- Keeps a pool cleaner's motors and control board dry at 4 m depth (40 kPa). A lid, moulded to suit, closes it at z 108.
- Datum: the ground under the cleaner's middle; x forward, y left, z up.
- Two gear motors, Ø36 × 73, lie across at x −125.4, z 82.7. Their faces are at y ±89.5, with Ø16 pilots 7.5 long. Each Ø8 shaft goes out through two 8 × 22 × 6 lip seals and must run true in them. A bracket on each is screwed down at (−102, ±83), z 82.
- A pump motor, Ø63, hangs from the lid at x −72, y 0, down to z 48.
- Board: 104 × 44, centred at (−93, 55.5), underside at z 57. Its screw holes are at x −139.5, y 39 and 72, and at x −46.5, y 39 and 67.5.
- A soft desiccant bag, 46 × 30 × 12, is held on the floor at (−66, −56).
- The hull carries the box at x −102 and −62, y ±83, z 37.5, with screws from below.
- Room: y ±126, and x up to −12, or −21 below z 70. On the gear motors' shafts it ends at y ±113, where the Ø16 shanks of the pinions begin.
- 20,000 a year.

Water must find no way in, so I avoid every hole I can. The screws from the hull enter feet whose pilots end in closed domes, and above the rear feet a solid web parts the wet hole from the dry one for the bracket.

Only the two shafts go through the walls. One mould pin forms both the 16.06 mm bore for the motor's pilot and the 22 mm seat of the seals. They are therefore concentric whatever the moulding shrinks, and the shaft runs true. A slide forms each boss.

Glass-filled PP is stiff and takes up hardly any water. At 4 m the floor carries about 830 N, so it is 3 mm thick, with ribs about 7 mm high inside.

The rim has a groove 4 mm wide and 2.3 mm deep for a 3 mm O-ring, which the lid squeezes by 23%. Sixteen screw bosses stand outside it, so no screw crosses the seal, and each is tied to the wall by a rib. Saddles hold the gear motors' tails, and three upright ribs the pump motor's.

CAD program (build123d, mm):

```python
"""Motor box."""

from functools import cache
from math import atan2, cos, degrees, dist, radians, sin, tan
from build123d import *

WALL = 2.5
RIB = 1.6
DRAFT = 0.6
BOSS_D = 9
PILOT_D, PILOT_L = 3.3, 14.3  # for tapping screws 4.2 x 16
SEAT_PLAY = 0.06
WHEEL_X, WHEEL_Z = 149.5, 62.5
REAR = (-WHEEL_X, WHEEL_Z)
MODULE = 1.5
RING_TEETH = 56
DRIVE_TEETH = 14
DRIVE_ANGLE = 40
RECESS_Z = 35
FENCE_H = 10
FENCE_BITE = 1.3
BOX_AT, BOX_SIZE, BOX_R, BOX_T, BOX_DRAFT = (-93, 0), (114, 188), 12, 3, 1
BOX_Z = 40.7
BOX_RIM_Z = 108
BOX_FLANGE = 17.5
BOX_FEET = [(x, y) for x in (-102, -62) for y in (-83, 83)]
CORD_LINE = 4.2
CORD_GROOVE_W = 4
CORD_GROOVE_H = 2.3
LID_SCREW_LINE, LID_SIDE_SCREWS, LID_END_SCREWS = 12.7, (-60, -20, 20, 60), (-103, -67)
SEAL_D, SEAL_W, SEALS, SEAL_MOUTH, KEEPER_H = 22, 6, 2, 2.4, 1  # two seals on each shaft, with grease between them; seats to DIN 3760
GEARMOTOR_Y = 89.5
GEARMOTOR_D = 36
SADDLE_Y = 30
GEARMOTOR_PILOT = 16
GEARMOTOR_PILOT_L = 7.5
BRACKET_T = 1.2
BRACKET_HALF = 18
PUMP_X = -72
PUMP_Z = 143
PUMP_D = 63
PUMP_L = 95
BOARD_AT = (-93, 55.5)
BOARD_Z = 57
BOARD_HOLES = [(-46.5, -16.5), (-46.5, 16.5), (46.5, -16.5), (46.5, 12)]
DESICCANT_AT, DESICCANT_SIZE = (-66, -56), (46, 30)
ADD = Mode.ADD
CUT = Mode.SUBTRACT
MIDDLE = [(0, 0)]


def polar(r, angle, centre=(0, 0)):
    return centre[0] + r * cos(radians(angle)), centre[1] + r * sin(radians(angle))


def lean(depth, draft=DRAFT):
    """How far a drafted wall comes in over this depth."""
    return abs(depth) * tan(radians(draft))


def side(s):
    """The side view's plane for the right (-1) or the left (1): its z points outward."""
    return Plane((0, 0, 0), (-s, 0, 0), (0, s, 0))


DRIVE = polar(MODULE * (RING_TEETH - DRIVE_TEETH) / 2, DRIVE_ANGLE, REAR)
SIDES = (-1, 1)  # right, left
BOX_FLOOR_Z = BOX_Z + BOX_T
BOX_WALL_Y = BOX_SIZE[1] / 2
DRIVE_SEAL_Y = GEARMOTOR_Y + GEARMOTOR_PILOT_L + 0.5
SEAT_L = SEALS * SEAL_W
BRACKET_Z, BRACKET_SCREWS = DRIVE[1] - BRACKET_T / 2, BOX_FEET[:2]
POST_WEB_Z = (RECESS_Z + BRACKET_Z + BOX_T) / 2  # the closed web between the wet and the dry screw hole of a bracket's post
BOARD_SCREWS = [(BOARD_AT[0] + x, BOARD_AT[1] + y) for x, y in BOARD_HOLES]
LID_SPOTS = [((BOX_AT[0] + s * (BOX_SIZE[0] / 2 + LID_SCREW_LINE), y), 90 - s * 90) for s in SIDES for y in LID_SIDE_SCREWS]  # each screw, and the way out from the wall
LID_SPOTS += [((x, s * (BOX_WALL_Y + LID_SCREW_LINE)), s * 90) for s in SIDES for x in LID_END_SCREWS]
LID_SPOTS += [(polar(BOX_R + LID_SCREW_LINE, s * a, (BOX_AT[0] + k * (BOX_SIZE[0] / 2 - BOX_R), s * (BOX_WALL_Y - BOX_R))), s * a) for s in SIDES for k, a in ((1, 45), (-1, 135))]
LID_SCREWS = [spot for spot, _ in LID_SPOTS]


def rounded(size, r=0):
    def outline(grow):
        with BuildSketch() as sketch:
            if r:
                RectangleRounded(size[0] + 2 * grow, size[1] + 2 * grow, max(r + grow, 0.2))
            else:
                Rectangle(size[0] + 2 * grow, size[1] + 2 * grow)
        return sketch.sketch.face()

    return outline


def lofted(wires):
    """A ruled loft, whose flat faces are true planes."""
    faces = Solid.make_loft(wires, True).faces()
    flat = lambda face: face.geom_type == GeomType.BSPLINE and face.is_planar
    return Solid(Shell([Face(face.outer_wire()) if flat(face) else face for face in faces]))


def drafted(outline, z0, z1, draft=DRAFT):
    if not draft:
        return Solid.extrude(outline(0).moved(Pos(0, 0, z0)), (0, 0, z1 - z0))
    return lofted([outline(grow).outer_wire().moved(Pos(0, 0, z)) for z, grow in ((z0, 0), (z1, -lean(z1 - z0, draft)))])


def place(solid, spots=MIDDLE, mode=ADD, on=Plane.XY):
    add([solid.moved(on.location * (spot if isinstance(spot, Location) else Pos(*spot))) for spot in spots], mode=mode)


def pad(outline, z0, z1, spots=MIDDLE, draft=DRAFT, mode=ADD, on=Plane.XY):
    place(drafted(outline, z0, z1, draft), spots, mode, on)


def post(d, z0, z1, spots=MIDDLE, draft=DRAFT, mode=ADD, on=Plane.XY):
    foot, height = Plane((0, 0, z0), (1, 0, 0), (0, 0, z1 - z0)), abs(z1 - z0)
    place(Solid.make_cone(d / 2, d / 2 - lean(height, draft), height, foot) if draft else Solid.make_cylinder(d / 2, height, foot), spots, mode, on)


def hole(d, z0, z1, spots=MIDDLE, draft=0, on=Plane.XY):
    post(d, z0, z1, spots, draft, CUT, on)


def pilot(z0, z1, spots, on=Plane.XY):
    hole(PILOT_D, z0, z1, spots, DRAFT, on)


def rib_solids(lines, z0, z1, t=RIB):
    return [drafted(rounded((dist(a, b), t)), z0, z1).moved(Location(((a[0] + b[0]) / 2, (a[1] + b[1]) / 2), degrees(atan2(b[1] - a[1], b[0] - a[0])))) for a, b in lines]


def ribs(lines, z0, z1, t=RIB, mode=ADD):
    add(rib_solids(lines, z0, z1, t), mode=mode)


def turned(points, spots=MIDDLE, mode=ADD, on=Plane.XY):
    """A section of (radius, z) revolved about z."""
    place(Solid.revolve(Face(Wire.make_polygon([(r, 0, z) for r, z in points])), 360, Axis.Z), spots, mode, on)


def fence(size, r, z, spots, up=1):
    """A low wall that pinches a soft block of this size, with teeth that bite into it."""
    pad(lambda grow: rounded(size, r)(grow + RIB), z - 2 * up, z + up * FENCE_H, spots)
    pad(lambda grow: rounded(size, r)(grow - 0.3), z, z + up * (FENCE_H + 1), spots, -DRAFT, CUT)
    teeth = [Location((s * size[0] / 2, k * size[1] / 4), 0) for s in (-1, 1) for k in (-1, 0, 1)] + [Location((k * size[0] / 4, s * size[1] / 2), 90) for s in (-1, 1) for k in (-1, 0, 1)]
    pad(rounded((2 * FENCE_BITE, RIB)), z - 2 * up, z + up * (FENCE_H - 1), [Pos(*spot) * tooth for spot in spots for tooth in teeth])


def seal_seat(z):
    """Radius and height along a shaft's seal seat, which starts at z: the bore for the seals and their retaining ring, and a lead-in."""
    r, top = SEAL_D / 2, z + SEAT_L
    return [(r, z), (r, top + KEEPER_H + 0.3), (r + 0.4, top + SEAL_MOUTH), (0, top + SEAL_MOUTH)]


def box_outline(more):
    return lambda grow: rounded(BOX_SIZE, BOX_R)(grow + more).moved(Pos(*BOX_AT))


@cache
def make_motor_box():
    flange_top, x0, x1 = BOX_RIM_Z - CORD_GROOVE_H, BOX_AT[0] - BOX_SIZE[0] / 2, BOX_AT[0] + BOX_SIZE[0] / 2
    with BuildPart() as box:
        pad(box_outline(BOX_T), BOX_RIM_Z, BOX_Z, draft=BOX_DRAFT)
        fillet(box.edges().group_by(Axis.Z)[0], 4)
        pad(box_outline(BOX_FLANGE), flange_top, flange_top - BOX_T, draft=2)
        pad(box_outline(CORD_LINE + CORD_GROOVE_W / 2 + 1.8), flange_top - 1, BOX_RIM_Z, draft=2)
        post(BOSS_D, BOX_RIM_Z, BOX_RIM_Z - PILOT_L - 2, LID_SCREWS, 1)
        ribs([(spot, polar(1 - LID_SCREW_LINE, a, spot)) for spot, a in LID_SPOTS], flange_top - 1, BOX_RIM_Z - PILOT_L - 1, 2.4)  # each boss is tied to the wall
        with BuildSketch(Plane.XY.offset(flange_top)):  # the gasket's groove
            add(box_outline(CORD_LINE + CORD_GROOVE_W / 2)(0))
            add(box_outline(CORD_LINE - CORD_GROOVE_W / 2)(0), mode=CUT)
        extrude(amount=CORD_GROOVE_H, mode=CUT)
        for s in SIDES:
            post(SEAL_D + 2 * BOX_T + 0.6, BOX_WALL_Y, DRIVE_SEAL_Y + SEAT_L + SEAL_MOUTH, [(-s * DRIVE[0], DRIVE[1])], 1, on=side(s))
        with BuildPart(mode=CUT) as room:
            pad(box_outline(0), BOX_RIM_Z, BOX_FLOOR_Z, draft=BOX_DRAFT)
            fillet(room.edges().group_by(Axis.Z)[0], 1.5)
        # one pin forms the bore for a gear motor's pilot and the seat of its seals, so that the shaft runs true in the lips
        r = (GEARMOTOR_PILOT + SEAT_PLAY) / 2
        for s in SIDES:
            turned([(0, BOX_WALL_Y - 3), (r, BOX_WALL_Y - 3), (r, DRIVE_SEAL_Y), *seal_seat(DRIVE_SEAL_Y)], [(-s * DRIVE[0], DRIVE[1])], CUT, side(s))
        pilot(BOX_RIM_Z + 1, BOX_RIM_Z - PILOT_L, LID_SCREWS)
        # feet, whose screw holes end in closed domes; the rear two rise on as posts for the gear motors' brackets
        post(BOSS_D + 0.4, BOX_Z + 1, RECESS_Z + WALL, BOX_FEET, 1)
        post(BOSS_D, BOX_FLOOR_Z - 1, BOX_FLOOR_Z + 9.5, BOX_FEET[2:], 1)
        post(BOSS_D, BOX_FLOOR_Z - 1, BRACKET_Z, BRACKET_SCREWS, 0.5)
        ribs([((x, y), (x, y * (BOX_WALL_Y + 0.5) / abs(y))) for x, y in BRACKET_SCREWS], BOX_FLOOR_Z - 1, DRIVE[1] - BRACKET_HALF - 1, 2.2)
        pilot(RECESS_Z, BOX_FLOOR_Z + 7, BOX_FEET[2:])
        pilot(RECESS_Z, POST_WEB_Z - BOX_T, BRACKET_SCREWS)
        pilot(BRACKET_Z + 1, POST_WEB_Z, BRACKET_SCREWS)
        # posts for the board, ribs against the water's pressure, and saddles for the tails of the three motors
        post(6.8, BOX_FLOOR_Z - 1, BOARD_Z, BOARD_SCREWS, 1)
        hole(2.3, BOARD_Z + 1, BOX_FLOOR_Z + 1, BOARD_SCREWS, DRAFT)
        ribs([((x0, y), (x1, y)) for y in (-36, 46, 61)], BOX_FLOOR_Z - 1, BOX_FLOOR_Z + 7, 2.2)
        fence(DESICCANT_SIZE, 4, BOX_FLOOR_Z, [DESICCANT_AT])
        ribs([[polar(PUMP_D / 2 + k, a, (PUMP_X, 0)) for k in (0.3, 4.5)] for a in (0, 120, 240)], BOX_FLOOR_Z - 1, PUMP_Z - PUMP_L + 6, 2.4)
        ribs([((x0, s * SADDLE_Y), (DRIVE[0] + 14, s * SADDLE_Y)) for s in SIDES], BOX_FLOOR_Z - 1, DRIVE[1] - 12, 2.4)
        hole(GEARMOTOR_D + 0.2, -SADDLE_Y - 3, SADDLE_Y + 3, [DRIVE], on=Plane.XZ)
    return box.part


result = make_motor_box()
```
